- Closes the open side of a plug-in electronics module and supports the far ends of its lever pivots.
- Datum: y from the module's mid-length, z from the enclosure's underside.
- Eight tubular M3 spacers end against it: at y ±147.5, z 164 and 153.4; at y ±9, z 131; at y ±147, z 31. Those at z 164 are the pivots of two levers that lift the module out.
- One screw goes into each spacer: countersunk M3x5 for thin sheet, with a small 5 mm head.
- Module's opposite side: 313 mm long, from z 23 to 171.
- The bay is 313.6 mm long, and its guides and walls pass about 0.3 mm from the cover's outer face.
- Levers lie about 0.25 mm inside the cover, and the fins of a heat sink 0.75 mm. The circuit board that carries the sink is 16 mm away.
- Slides in and out vertically. Must screen the electronics electrically.
- Two modules per enclosure: 8,000 a year.

With 0.3 mm outside and moving levers inside, there is no room for flanges, ribs or raised heads. The cover is therefore a flat sheet, 313 x 148 mm, the same outline as the side it faces.

Galvanised steel 1.21 mm thick screens the electronics and takes a full countersink: a 5 mm head needs a cone 0.9 mm deep. All eight screws then lie flush and can't catch on the guides as the module slides.

The holes sit on the spacers, so each lever pivot is held at both ends and doesn't hang from the far side alone. The pattern is symmetrical about mid-length.

The piece has only an outline and eight identical holes. A turret punch makes it with standard tools, and at 8,000 a year a dedicated die for so large a blank isn't needed.

CAD program (CadQuery, mm):

```python
"""Module cover."""

from math import cos, radians
import cadquery as cq

T = 1.21
M3 = 3
CLINCH = 4.2
FLAT_HEAD = 5
SIDES = (1, -1)
MODULE_L = 313
MODULE_W = 22 + T
MODULE_Z = (23, 171)
LEVER_Y = 147.5
LEVER_Z = 164
LEVER_BOTTOM = -4
LEVER_OPEN = 55
LEVER_STOP_Z = LEVER_Z - (CLINCH / 2 - LEVER_BOTTOM) / cos(radians(LEVER_OPEN))
CLIP_Y, CLIP_Z = 9, 131
SPACERS = [(s * y, z) for s in SIDES for y, z in ((LEVER_Y, LEVER_Z), (LEVER_Y, LEVER_STOP_Z), (CLIP_Y, CLIP_Z), (147, 31))]

cover = (
    cq.Workplane("YZ", origin=(MODULE_W / 2 - T, 0, sum(MODULE_Z) / 2))
    .rect(MODULE_L, MODULE_Z[1] - MODULE_Z[0])
    .extrude(T)
    .copyWorkplane(cq.Workplane("YZ", origin=(MODULE_W / 2, 0, 0)))
    .pushPoints(SPACERS)
    .cskHole(M3 + 0.2, FLAT_HEAD, 90)
)

result = cover
```
